Three planet gears in a small robot wrist joint must stay 120° apart, both while the joint is put together and as it runs. The gears themselves carry the torque; this part only spaces them. The datum is the planets' upper end face.

Requirements:
- Planets: bores of 3.9 mm, 10.8 mm long, on an orbit of radius 11.55 mm. They turn on their own axes as they orbit.
- The motor's 5 mm shaft stands up through the middle to height 1.7 and turns faster than the planets.
- The output ring above has a recess 29.3 mm across, with its roof at height 2.0. It turns more slowly.
- The joint's floor lies just under the planets and must not be touched.
- Grease throughout, up to 60 °C.
- Three joints in each arm, so 150 a year.

Since no torque passes through it, this can be a thin plate with three plain pins. The plate is 28.5 mm across and 1.5 thick. It lies in the ring's recess with 0.4 mm to spare all round and 0.2 mm above.

The pins are 3.6 mm in bores of 3.9, so the planets turn freely and find their own places between the gears. They reach 8.9 mm into the planets and stop about 2 mm short of their lower ends, clear of the floor. Their ends are tapered to find the bores during assembly.

A 5.3 mm hole clears the motor shaft. The plate extends 0.9 mm beyond each pin, so each pin's foot is fully carried.

PETG stands the joint's warmth. The plate is printed flat on the bed with its pins upward, which needs no supports. Pins built in layers are weak in bending, but here they see hardly any.

CAD program (FreeCAD, mm):

```python
"""Small carrier, as it stands in the joint, pins down. z = 0 is the joint's output face; the planets' upper end face is at z = -9.2."""

import FreeCAD as App
import Part
from FreeCAD import Vector

EDGE = 0.5  # lead-in and bed chamfers
SHAFT_D = 5
SUN = 15
BIG_STEP = 18
PLANETS = 3
MODULE, CAP, FLOOR, PIN = 0.7, -9, -20.1, 3.6
END_PLAY = 0.2  # over the gears
CARRIER_T, CARRIER_RIM = 1.5, 0.9  # spacer that keeps the planets in phase
RUN_PLAY = 0.3  # on diameter, where printed pieces turn on each other


def rod(d, low, high):
    return Part.makeCylinder(d / 2, high - low, Vector(0, 0, low))


def taper(d_low, d_high, low, high):
    return Part.makeCone(d_low / 2, d_high / 2, high - low, Vector(0, 0, low))


def drum(d, low, high, edge):
    body = rod(d, low, high)
    rims = [e for e in body.Edges if isinstance(e.Curve, Part.Circle)]
    return body.makeChamfer(edge, rims)


orbit_radius = MODULE * (SUN + BIG_STEP) / 2
carrier_d = 2 * (orbit_radius + CARRIER_RIM) + PIN

end, low = FLOOR + 2, CAP + END_PLAY / 2
plate = drum(carrier_d, low, low + CARRIER_T, 0.3)
plate = plate.cut(rod(SHAFT_D + RUN_PLAY, low - 1, low + CARRIER_T + 1))

pin = rod(PIN, end + EDGE, low).fuse(taper(PIN - 2 * EDGE, PIN, end, end + EDGE))
pin.translate(Vector(orbit_radius, 0, 0))
pins = [pin.rotated(Vector(0, 0, 0), Vector(0, 0, 1), i * 360 / PLANETS) for i in range(PLANETS)]

result = plate.multiFuse(pins).removeSplitter()
Part.show(result)
```
